Tools for a 150 kg robot bolt to this part, which itself bolts to the output of the last reducer.

The reducer's output is a flat disc, 77.98 mm across, which stands 3 mm out of its case. On a 63 mm circle it has six M6 threads, 11 mm deep, at 30, 90, 150 degrees and so on, and one 6 mm pin hole, 7 mm deep, at 0. The tool side has its circle, pilot and pin to ISO 9409-1: a 40 mm pilot bore, and on the same 63 mm circle a 6 mm pin at 0 degrees with M8 threads at 60, 120, 180, 240 and 300. Tools change, so those threads are used often. The tool's angle must match the reducer's. At 180 degrees the wrist round the reducer has a 6 mm slot for its zero; the flange needs one in line with it, for a gauge key. Keep the two faces within 40 mm of each other.

Loads at the tool face: 1.5 kN hanging, 340 N m of tilt and 300 N m of turning torque. Indoors; 10 a year.

Both screw patterns lie on one 63 mm circle, so they interleave at 30 degrees, 16.3 mm apart. An 11 mm counterbore beside an M8 thread leaves 6.8 mm of metal. Threads used that often want steel: C45, turned from a sawn billet to 84 mm, then drilled on the mill and blackened.

The tool face stands 33 mm from the reducer's. The M6 heads bear 12 mm below the tool face, and 30 mm screws then reach 9 mm into the reducer. The M8 threads are 18 mm deep.

Six M6 of class 12.9, at about 16 kN each, hold 6 x 16,000 x 0.15 x 0.0315 = 450 N m by friction, above the 300 asked.

A 2 mm recess fits over the reducer's disc and centres the flange. One 6 mm pin, pressed through the full thickness, clocks reducer, flange and tool together. A slot in the reducer side marks the zero.

CAD program (CadQuery, mm):

```python
"""Tool flange. z = 0 is the tool face, and Z points to the reducer."""

import cadquery as cq

FLANGE_DROP = 175
PITCH = {8: 1.25}
CLEAR = {6: 6.6}
SINK = {6: 11}  # counterbores
THREAD = {8: 18}  # depth of blind threads
LEAD_IN = 0.5
DOWEL_PRESS = 0.03
ZERO_W, ZERO_DEPTH, ZERO_L = 6, 4, 20  # at each rotary axis's zero, a slot on either side of the joint lies in line and takes a gauge key
ROLL_GEAR_BODY = 90
ROLL_FACE = 142
FLANGE_D, FLANGE_CIRCLE, FLANGE_PILOT, FLANGE_PIN = 84, 63, 40, 6  # circle, pilot and pin of ISO 9409-1-63, with five M8 for this load
FLANGE_BORE, FLANGE_PILOT_DEPTH, FLANGE_RECESS, FLANGE_SINK = 20, 6, 2, 12


def tapped(places, d):
    """A blind thread, with the tap drill running on for two and a half pitches."""
    depth, pitch = THREAD[d], PITCH[d]
    points = places.vals()
    body = places.hole(d, depth)
    return body.newObject(points).hole(round(d - pitch + 0.01, 1), depth + 2.5 * pitch)


def output_d(body):
    return round(0.87 * body)


FLANGE_T = FLANGE_DROP - ROLL_FACE
TOOL_FACE = cq.Workplane(cq.Plane(origin=(0, 0, 0), xDir=(1, 0, 0), normal=(0, 0, -1)))

flange = (
    cq.Workplane("XY")
    .circle(FLANGE_D / 2)
    .extrude(FLANGE_T + FLANGE_RECESS)
    .edges("%CIRCLE")
    .chamfer(LEAD_IN)
    .faces(">Z")
    .workplane(origin=(0, 0, 0))
    .hole(output_d(ROLL_GEAR_BODY), FLANGE_RECESS)
    .copyWorkplane(TOOL_FACE)
    .hole(FLANGE_PILOT, FLANGE_PILOT_DEPTH)
    .faces("<Z")
    .edges(cq.selectors.RadiusNthSelector(0))
    .chamfer(LEAD_IN)
    .copyWorkplane(TOOL_FACE)
    .hole(FLANGE_BORE)
    .polarArray(FLANGE_CIRCLE / 2, 30, 360, 6)
    .cboreHole(CLEAR[6], SINK[6], FLANGE_SINK)
)
flange = tapped(flange.polarArray(FLANGE_CIRCLE / 2, 60, 240, 5), 8)
flange = flange.pushPoints([(FLANGE_CIRCLE / 2, 0)]).hole(FLANGE_PIN - DOWEL_PRESS)  # one pin clocks reducer, flange and tool

zero_slot = (
    cq.Workplane("XY", origin=(-(FLANGE_D / 2 - ZERO_W + ZERO_L / 2), 0, FLANGE_T))
    .slot2D(ZERO_L + ZERO_W, ZERO_W)
    .extrude(ZERO_DEPTH, both=True)
)

result = flange.cut(zero_slot)
```
